Six uprights carry the roof of a tracked crop robot on its lower side members. Heights are from the middle of the foot, which is welded onto a 50.8 mm square sill.

- The roof's sloping tube, 50.8 square, meets the upright at the top. Centre lines cross at 609.2, and the tube leans inward 34.9 degrees from vertical.
- On four posts a 50.8 square rail bearer is welded to the front or rear face at 139.2; on the other two, a brace at 544.2.
- Panel brackets take M6 screws in the front or rear face at 59.2 and 339.2. A cable tray takes one in the inner face at 384.2. Nobody can reach a nut inside.

The worst load is 1.7 kN along the machine, 210 mm up, when the gantry hits its buffers. Wet soil and fertiliser must not rust it, inside or out. One pattern should serve all six places: 180 a year.

The neighbours are 50.8 mm square tube, so I use the same in S235: the faces line up for welding, and a saw does nearly all the work. The top is cut at 17.5 degrees, half the angle between the two tubes, so that both ends match.

Strength does not set the wall. The buffer load gives 1.7 kN x 210 mm = 357 N m at the foot, about 26 MPa. The screws set it: with no access for nuts, 6.35 mm of steel holds a full diameter of M6 thread.

The bracket holes are drilled in both the front and the rear face, so one pattern fits front, middle and rear on either side. The zinc bath would clog a thread, so all screw holes are drilled 5 mm before it, and tapped M6 after it only where a screw goes. The spare holes keep their zinc.

Against rust inside, the welded frame is dipped in zinc. Two 10.5 mm vents in the inner face let the zinc in and the air out. The upper one is 55 mm below the point where the centre lines cross; above it, the mitred top is open into the sloping tube. The sill closes the foot, so the lower one is only 15 mm up, just clear of the weld. At 55 mm it would leave 50 mm below the hole that cannot drain acid or zinc, or stays bare in trapped air if the frame is dipped upside down; at 15 mm, 10 mm is left. The buffer load bends the post toward its front and rear faces, so a hole in the middle of the inner face hardly weakens the foot.

The model, in CadQuery:

```python
"""Post."""

import math

import cadquery as cq

HEAVY = 6.35
WAIST_Z = 610

TUBE, TUBE_R = 50.8, 7
TUBE_WALL = HEAVY
HALF = TUBE / 2
VENT, VENT_FOOT, VENT_END = 10.5, 15, 55  # for the zinc bath; the sill closes the foot, so its vent sits just above the weld
FRAME_X = 870
KNEE_X = 790
KNEE_Z = 1270
SILL_LOW = WAIST_Z
SILL_TOP = SILL_LOW + TUBE
ROOF_Z = 1410
TOP_Z = ROOF_Z - HALF
BRACKET_ZS = (720, 1000)
LONG_TRAY_Z = 1075
THREAD = 6

# The post stands on its foot, with the inside of the frame towards +Y.
length = KNEE_Z - SILL_TOP
bend = math.atan2(FRAME_X - KNEE_X, TOP_Z - KNEE_Z)
slope = math.tan(bend / 2)

bore = (
    cq.Workplane("XY")
    .rect(TUBE - 2 * TUBE_WALL, TUBE - 2 * TUBE_WALL)
    .extrude(length + HALF)
    .edges("|Z")
    .fillet(TUBE_R - TUBE_WALL)
)
post = (
    cq.Workplane("XY")
    .rect(TUBE, TUBE)
    .extrude(length + HALF)
    .edges("|Z")
    .fillet(TUBE_R)
    .cut(bore)
)

# mitre at the knee
mitre = (
    cq.Workplane("YZ")
    .polyline([
        (-TUBE, length + TUBE * slope),
        (TUBE, length - TUBE * slope),
        (TUBE, length + TUBE),
        (-TUBE, length + TUBE),
    ])
    .close()
    .extrude(TUBE, both=True)
)

# vents and the long tray's screw hole, in the inside wall
inside = cq.Workplane("XZ", origin=(0, HALF, 0))
vents = (
    inside.pushPoints([(0, VENT_FOOT), (0, length - VENT_END)])
    .circle(VENT / 2)
    .extrude(HALF / 2)
)
tray_hole = (
    cq.Workplane("XZ", origin=(0, HALF, 0))
    .center(0, LONG_TRAY_Z - 30 - SILL_TOP)
    .circle(THREAD / 2)
    .extrude(HALF)
)

# bracket holes, through the front and rear walls
bracket_holes = (
    cq.Workplane("YZ")
    .pushPoints([(0, z - SILL_TOP) for z in BRACKET_ZS])
    .circle(THREAD / 2)
    .extrude(TUBE, both=True)
)

result = post.cut(mitre).cut(vents).cut(bracket_holes).cut(tray_hole)
```
